- Sliding stem of a suction cup carrier; it also leads the vacuum, through at least 3 mm.
- Datum: the carrier's rear face, with the stem out. Two 8 mm plastic guides lie at 0.2 to 3.2 mm and 37.2 to 41 mm. The front guide's face, at 41 mm, stops the inward stroke of 20 mm.
- A DIN 7993 A8 snap ring, centred at 36.3 mm, takes the spring's 9.2 N.
- Behind the datum a port screws on: 8.6 mm seal bore 1.8 mm deep, M8 × 0.75 to 7.3 mm, flat floor at 8.4 mm. It takes a 7 × 1 O-ring and up to 7 N m.
- In front, a G1/8 stud 7 mm long screws in, with an 8.4 mm neck 1.5 mm long and an 8 × 1 O-ring.
- Everything must pass a 14 mm bore.
- Side load: 8.2 N, 63.5 mm ahead of the front guide. 1,500 a year.

Air runs inside the rod, so nothing has to seal while it slides. The bore is 3.5 mm from the rear and 4 mm from the front, drilled from both ends because the piece is 81.4 mm long.

The guide is 7.92 mm, h8. At the ring groove, 8.2 × 63.5 / 33 mm³ = 16 MPa, so aluminium is ample; hard anodising gives the sliding skin. The 12 mm hexagon starts at 61 mm, which sets the 20 mm stroke. It is 13.7 mm over rounded corners and passes the 14 mm bore, yet holds the G1/8 thread. A 10 mm bore at its mouth squeezes the O-ring by 20%.

At the rear, the stud's nose seats on the port's floor. Its 7 mm neck carries the other O-ring, and at 7 N m sees 7,000 / 63 mm³ = 111 MPa in shear, below yield.

Turning from hexagon bar leaves the flats as they are. The guide is cut in one set-up on the tailstock.

CAD program (OpenSCAD, mm):

```openscad
// Rod.

$fn = 96;
eps = 0.01;

EDGE = 0.3;
BROKEN_EDGE = 0.1;
G18 = 9.73;
G18_DRILL = 8.8;
G18_DEPTH = 8;
G18_DRILL_DEPTH = 9.4;
GLAND_H = 0.8;
GLAND_L = 1.5;
SLEEVE_L = 41;
FLANGE_T = 0.8;
REAR_WALL = 2.4;
STROKE = 20;
SPRING_FITTED = 32.2;
SPRING_SEAT = REAR_WALL + FLANGE_T;
SPRING_TOP = SPRING_SEAT + SPRING_FITTED;
SHIM_T = 0.5;
RING_WIRE = 0.8;
RING_GROOVE_D = 7.2;
RING_GROOVE_R = 0.5;
RING_Z = SPRING_TOP + SHIM_T + RING_WIRE / 2;
ROD_GUIDE = 8;
ROD_PLAY = 0.08;
ROD_D = ROD_GUIDE - ROD_PLAY;
HEX_AF = 12;
HEX_FACE_D = 12.4;
HEX_CORNER_R = 0.5;
FRONT_HEX_L = 12;
FRONT_HEX_Z = SLEEVE_L + STROKE;
ROD_TOP = FRONT_HEX_Z + FRONT_HEX_L;
STUD = 8;
STUD_L = 5.5;
STUD_NECK_D = 7;
STUD_NOSE_D = 6.9;
STUD_NOSE_L = 1.1;
STUD_SEAL_DEPTH = EDGE + GLAND_L;
STUD_END = -STUD_SEAL_DEPTH - STUD_L;
ROD_END = STUD_END - STUD_NOSE_L;
AIR_D = 3.5;
FRONT_AIR_D = 4;
AIR_STEP = 30;
ROD_CENTRE_D = 4.1;
NECK_D = 8.4;
SEAL_BORE = NECK_D + 2 * GLAND_H;

// Height of the cone that a 140 degree drill leaves.
function drill_point(d) = d / 2 * tan(20);

// A length of hexagon bar whose corners are chamfered at 30 degrees, down to face_d.
module hexagon(af, z0, z1, face_d) {
    drop = (af - face_d / 2) * tan(30);
    intersection() {
        translate([0, 0, z0])
            linear_extrude(z1 - z0)
                offset(r = HEX_CORNER_R) offset(delta = -HEX_CORNER_R)
                    circle(r = af / 2 / cos(30), $fn = 6);
        rotate_extrude()
            polygon([
                [0, z0], [face_d / 2, z0], [af, z0 + drop],
                [af, z1 - drop], [face_d / 2, z1], [0, z1]
            ]);
    }
}

floor = ROD_TOP - G18_DRILL_DEPTH;
flank = (STUD - STUD_NOSE_D) / 2;

// Rod, with the nose, thread and the O-ring's neck for the rear port
module shank() {
    rotate_extrude()
        polygon([
            [0, ROD_END],
            [STUD_NOSE_D / 2, ROD_END],
            [STUD_NOSE_D / 2, STUD_END],
            [STUD / 2, STUD_END + flank],
            [STUD / 2, -STUD_SEAL_DEPTH],
            [STUD_NECK_D / 2, -STUD_SEAL_DEPTH],
            [STUD_NECK_D / 2, -EDGE],
            [ROD_D / 2 - BROKEN_EDGE, -EDGE],
            [ROD_D / 2, -EDGE + BROKEN_EDGE],
            [ROD_D / 2, FRONT_HEX_Z + eps],
            [0, FRONT_HEX_Z + eps]
        ]);
}

// Groove for the snap ring
module ring_groove() {
    translate([0, 0, RING_Z])
        rotate_extrude()
            translate([RING_GROOVE_D / 2 + RING_GROOVE_R, 0])
                circle(r = RING_GROOVE_R);
}

// G1/8 port with the O-ring's bore at its mouth, and the air passage, which is drilled from both ends
module bore() {
    rotate_extrude()
        polygon([
            [0, ROD_TOP + eps],
            [SEAL_BORE / 2 + EDGE + eps, ROD_TOP + eps],
            [SEAL_BORE / 2, ROD_TOP - EDGE],
            [SEAL_BORE / 2, ROD_TOP - GLAND_L],
            [G18 / 2, ROD_TOP - GLAND_L],
            [G18 / 2, ROD_TOP - G18_DEPTH],
            [G18_DRILL / 2, ROD_TOP - G18_DEPTH],
            [G18_DRILL / 2, floor],
            [FRONT_AIR_D / 2, floor - drill_point(G18_DRILL) + drill_point(FRONT_AIR_D)],
            [FRONT_AIR_D / 2, AIR_STEP],
            [AIR_D / 2, AIR_STEP],
            // 60 degree centre for the tailstock
            [AIR_D / 2, ROD_END + (ROD_CENTRE_D - AIR_D) / 2 / tan(30)],
            [ROD_CENTRE_D / 2 + eps * tan(30), ROD_END - eps],
            [0, ROD_END - eps]
        ]);
}

difference() {
    union() {
        hexagon(HEX_AF, FRONT_HEX_Z, ROD_TOP, HEX_FACE_D);
        shank();
    }
    ring_groove();
    bore();
}
```
